- Holds an electrical box upright at working height on a dredge's steel deck.
- The box is 300 mm wide, 400 high and 150 deep, and weighs about 8 kg. Its back has two M8 bolt holes on the vertical centre line, 585 and 935 mm above the deck.
- The foot stands on 2.5 mm deck plate with a 50 mm wide beam under it.
- Somebody will steady himself on the top: 300 N sideways.
- Rain and spray get everywhere, and nothing may fill up with water.
- 12 needed yearly.

With 300 N at the top, the foot sees about 290 N m. A 50 × 50 × 2 mm box tube in S235 carries that at roughly 50 N/mm², and its width matches the beam below. It is sawn to 960 mm, which ends it level with the top of the box.

Bolts pulled tight across a 2 mm wall would crush it. The two cross holes are therefore 14.1 mm, not 9 mm, and take 14 mm sleeves, 50 mm long, that carry the clamping force from the bolt's head to the back of the box. The head is 13 mm across flats and bears on the sleeve alone, so each sleeve is welded into both walls, flush with them.

The top stays open, so rain gets in. An 8 mm hole in one wall, 10 mm above the foot, lets it out just over the weld. Sawing and drilling are the only operations before welding and paint.

CAD program (CadQuery, mm):

```python
"""Control post."""

import cadquery as cq

DECK_TOP = 550
POST_W = 50
POST_SLEEVE_D = 14
RAIN_HOLE_D, RAIN_HOLE_Z = 8, 10  # drains the open-topped post, just above its weld
CABINET_AT = (-448, 3285, 1537)
CASE_AT = (CABINET_AT[0], 3830, 1310)
CASE_H = 400
CASE_BOLTS = 350
SIDES = (-1, 1)


def sawn(w, h, wall, length):
    """Box tube along z."""
    outer = cq.Workplane("XY").rect(w, h).extrude(length).edges("|Z").fillet(2 * wall)
    inner = cq.Workplane("XY").rect(w - 2 * wall, h - 2 * wall).extrude(length).edges("|Z").fillet(wall)
    return outer.cut(inner)


CONTROL_POST_CUT = (POST_W, POST_W, 2, CASE_AT[2] + CASE_H / 2 - DECK_TOP)
CONTROL_POST_HOLES = [CASE_AT[2] - DECK_TOP + s * CASE_BOLTS / 2 for s in SIDES]
d = POST_SLEEVE_D + 0.1

bolt_holes = (
    cq.Workplane("XZ")
    .pushPoints([(0, z) for z in CONTROL_POST_HOLES])
    .circle(d / 2)
    .extrude(POST_W, both=True)
)
rain_hole = (
    cq.Workplane("XZ", origin=(0, -POST_W / 2, RAIN_HOLE_Z))
    .circle(RAIN_HOLE_D / 2)
    .extrude(-10)
)

result = sawn(*CONTROL_POST_CUT).cut(bolt_holes).cut(rain_hole)
```
